In a drone's left wing, an aileron servo hangs under the upper skin and is fitted from below. Its case is 32 mm along the span, 30 mm fore and aft and 10 mm high. Two lugs, 2 mm thick, stand out at front and rear with holes 38 mm apart; the case rises 4 mm above their upper faces. From those faces the inside of the skin is 13.5 mm up at the front lug and 10 mm at the rear. Two spanwise stringers, 2 mm thick and 5 mm deep, run along that skin, one near each end of the case, and are notched to half depth here. Design what carries the servo. Screws of 2.2 mm come up through a cover and the lugs, with 4.4 mm left to bite. At stall the pushrod pulls 56 N fore and aft, 16 mm below the case's middle and 20 mm outboard of the line through the lugs' holes. 150 a year.

The stall load gives 56 N along the wing chord, a couple of 56 × 16 / 38 = 24 N up and down at the lugs, and another of 56 × 20 / 38 = 29 N spanwise. The skin is thin and curved, so I spread this over a bonded ring instead of two small spots. Sintered PA12 follows the skin's curve and holds self-tapping screws.

The ring is 32 × 42 mm outside, with an opening of 24 × 30 mm. Its underside clears the servo case by 0.2 mm, so the lugs seat first. The top is shaped to the inside of the skin, less a glue line.

Two 7 mm posts come down outside the case to the lugs. Each takes 28 N along the chord and 29 N spanwise, together 41 N, at 4.2 mm below the ring. That bends it to about 5 MPa, which PA12 bears easily. Each has a 1.75 mm pilot hole, 4.9 mm deep, so the screw doesn't bottom. The ring is cut away where the two stringers cross, to about half their depth, and they lap into it without being severed.

The part in build123d (millimetres):

```python
"""Left servo frame.

The origin lies on the aileron's hinge line, level with the middle of the servo case. x runs outboard along the hinge,
y aft and z up; the upper faces of the lugs are at z = 1.
"""

import math
from bisect import bisect
from functools import cache
from build123d import *

WING_WALL = 0.72
SEAM = 0.08  # half the glue line between two shells
BOND = 0.06  # glue line between a shell and what it covers
UPPER, LOWER = 1, -1
THIN_PLY = 2
PLAY = 0.3  # of a bonded seat in a cut or sintered piece
PILOT = 1.75  # for the 2.2 tapping screws
WING_ROWS = [(100, 0), (463, 45), (845, 102), (998, 136), (1112, 174), (1181, 210), (1227, 251), (1251, 308)]
ROOT_X = 100
ROOT_CHORD, TRAIL_SWEEP, TRAIL_EDGE = 294, 1.85, 1.6
WING_THICKNESS, WING_CAMBER = 0.12, 0.02  # NACA 2412
RIB_X, SERVO_RIB_X = [200, 299, 452, 564, 790, 950, 1096], 660
STRINGER_LAP = 2.5
NOSE_LINE, MIDDLE_LINE, AFT_LINE = (80, 5.5), (167, 3.2), (210, 1.6)  # of the stringers: chordwise place at the root, sweep
AILERON_X = 567
AILERON_RISE = 2.3
SURFACE_CHORD = 42
AILERON_HORN = 150
SERVO_X, SERVO_Y, SERVO_THICK = (-36, -4), (-72.5, -42.5), 10
SERVO_LUGS = [(-20, -76.5), (-20, -38.5)]
ADD, CUT, KEEP = Mode.ADD, Mode.SUBTRACT, Mode.INTERSECT
Z = Vector(0, 0, 1)
FAR = 2000


def tan(degrees):
    return math.tan(math.radians(degrees))


def steps(start, end, count):
    return [start + (end - start) * k / count for k in range(count + 1)]


def about(middle, width):
    return middle - width / 2, middle + width / 2


def block(xs, ys, zs, mode=ADD):
    with Locations((min(xs), min(ys), min(zs))):
        Box(*(abs(b - a) for a, b in (xs, ys, zs)), align=Align.MIN, mode=mode)


def boss(start, way, d, length, mode=ADD):
    with Locations(Plane(start, z_dir=way).location):
        Cylinder(d / 2, length, align=(Align.CENTER, Align.CENTER, Align.MIN), mode=mode)


def bore(start, way, d, length, lead=0):
    """A hole, with a lead-in chamfer at its mouth."""
    boss(start, way, d, length, CUT)
    if lead:
        with Locations(Plane(start, z_dir=way).location):
            Cone(d / 2 + lead, d / 2, lead, align=(Align.CENTER, Align.CENTER, Align.MIN), mode=CUT)


def panel(xs, ys, radius=0, mode=ADD):
    """A rectangle in the open sketch."""
    with Locations((sum(xs) / 2, sum(ys) / 2)):
        if radius:
            RectangleRounded(abs(xs[1] - xs[0]), abs(ys[1] - ys[0]), radius, mode=mode)
        else:
            Rectangle(abs(xs[1] - xs[0]), abs(ys[1] - ys[0]), mode=mode)


def curve(points):
    return Edge.make_spline([Vector(p) for p in points], parameters=list(range(len(points))))


def closed(*runs):
    """A wire through runs of points: each run is a spline, and straight lines link the runs."""
    edges = []
    for run, following in zip(runs, runs[1:] + runs[:1]):
        if len(run) > 1:
            edges.append(curve(run))
        if (Vector(run[-1]) - Vector(following[0])).length > 1e-6:
            edges.append(Edge.make_line(run[-1], following[0]))
    return Wire(edges)


def faired(rows, at, scale):
    """The sizes between the rows, on curves that never overshoot; scale opens out the blunt end."""
    knots, x = [scale(r[0]) for r in rows], scale(at)
    k = min(max(bisect(knots, x) - 1, 0), len(rows) - 2)
    span = knots[k + 1] - knots[k]
    t, sizes = (x - knots[k]) / span, []
    for column in list(zip(*rows))[1:]:
        rates = [(column[i + 1] - column[i]) / (knots[i + 1] - knots[i]) for i in (max(k - 1, 0), k, min(k + 1, len(rows) - 2))]
        p, q = (2 * a * b / (a + b) if a * b > 0 else 0 for a, b in zip(rates, rates[1:]))
        sizes.append((1 - t) ** 2 * ((1 + 2 * t) * column[k] + t * span * p) + t * t * ((3 - 2 * t) * column[k + 1] + (t - 1) * span * q))
    return sizes


def naca(u, thickness, camber=0, side=UPPER):
    """Distance of a four-digit aerofoil's surface from its chord, in chords."""
    half = 5 * thickness * (0.2969 * math.sqrt(u) - 0.126 * u - 0.3516 * u**2 + 0.2843 * u**3 - 0.1036 * u**4)
    return half + side * camber * (1 - ((u - 0.4) / (0.4 if u < 0.4 else 0.6)) ** 2)


@cache
def leading_edge(x):
    return faired(WING_ROWS, x, lambda v: -math.sqrt(max(WING_ROWS[-1][0] - v, 0)))[0]


def trailing_edge(x):
    return ROOT_CHORD + (x - ROOT_X) * tan(TRAIL_SWEEP)


def wing_point(side, x, t):
    """A point of the wing; t runs from the leading edge (0) to the trailing edge (1)."""
    nose, u = leading_edge(x), t * t
    chord = trailing_edge(x) - nose
    return Vector(x, nose + u * chord, side * (SEAM + chord * naca(u, WING_THICKNESS, WING_CAMBER, side) + (TRAIL_EDGE / 2 - SEAM) * u))


def wing_height(side, x, y, depth=0):
    def height(at):
        return wing_point(side, x, math.sqrt((at - leading_edge(x)) / (trailing_edge(x) - leading_edge(x)))).Z

    return height(y) - side * depth * math.hypot(1, height(y + 0.5) - height(y - 0.5))


def wing_profile(x, front, rear, depth):
    """The wing's section between two chordwise places, as (y, z) runs."""
    places = [front + (rear - front) * t * (0.3 + 0.7 * t) for t in steps(0, 1, 16)]
    return [(y, wing_height(UPPER, x, y, depth)) for y in places], [(y, wing_height(LOWER, x, y, depth)) for y in places[::-1]]


def wing_slice(xs, ys, depth):
    return Solid.make_loft([Plane.YZ.offset(x) * closed(*wing_profile(x, *ys, depth)) for x in steps(*xs, 2)])


def spot(place, *point):
    return (place * Pos(*point)).position


HINGE = Location((AILERON_X, trailing_edge(AILERON_X) - SURFACE_CHORD, AILERON_RISE), (0, 0, TRAIL_SWEEP))
AILERON_LINK = HINGE * Pos(AILERON_HORN, 0, 0)
STRINGERS = {
    "Upper nose stringer": (*NOSE_LINE, THIN_PLY, RIB_X[5], RIB_X[2], UPPER),
    "Upper middle stringer": (*MIDDLE_LINE, THIN_PLY, RIB_X[4], RIB_X[0], UPPER),
    "Upper aft stringer": (*AFT_LINE, THIN_PLY, RIB_X[6], RIB_X[0], UPPER),
    "Lower nose stringer": (*NOSE_LINE, THIN_PLY, RIB_X[5], RIB_X[2], LOWER),
    "Lower aft stringer": (*AFT_LINE, THIN_PLY, SERVO_RIB_X, RIB_X[0], LOWER),
}


def web_y(web, x):
    return web[0] + (x - ROOT_X) * tan(web[1])


def web_place(web):
    return Location((ROOT_X, web[0], 0), (0, 0, web[1])) * Rot(90, 0, 0)


def stringer_height(web, x, deep):
    return web[5] * min(web[5] * wing_height(web[5], x, y, WING_WALL + BOND + deep) for y in about(web_y(web, x), web[2]))


def stringers_at(x):
    return [web for web in STRINGERS.values() if web[4] <= x <= web[3]]


SERVO_MIDDLE = spot(AILERON_LINK, sum(SERVO_X) / 2, sum(SERVO_Y) / 2, 0).X


def stringer_laps(x, place=Location()):
    for web in stringers_at(x):
        with Locations(place * web_place(web)):
            block((0, FAR), (stringer_height(web, x, STRINGER_LAP + PLAY / 2), web[5] * 40), about(0, web[2] + PLAY), CUT)


def servo_posts():
    for x, y in SERVO_LUGS:
        boss((x, y, 1), Z, 7, 20)


def servo_pilots():
    for x, y in SERVO_LUGS:
        bore((x, y, 1), Z, PILOT, 4.9, 0.3)


def wing_at_servo(depth):
    at = AILERON_LINK.position
    return wing_slice((at.X - 50, at.X + 20), (at.Y - 92, at.Y - 24), depth).moved(AILERON_LINK.inverse())


@cache
def make_left_servo_frame():
    with BuildPart() as cradle:
        with BuildSketch(Plane.XY.offset(SERVO_THICK / 2 + 0.2)):
            panel(SERVO_X, (SERVO_LUGS[0][1] - 2, SERVO_LUGS[1][1] + 2), 4)
            panel((SERVO_X[0] + 4, SERVO_X[1] - 4), SERVO_Y, 3, CUT)
        extrude(amount=15)
        servo_posts()
        add(wing_at_servo(WING_WALL + BOND), mode=KEEP)
        stringer_laps(SERVO_MIDDLE, AILERON_LINK.inverse())
        servo_pilots()
    return cradle.part


result = make_left_servo_frame()
```
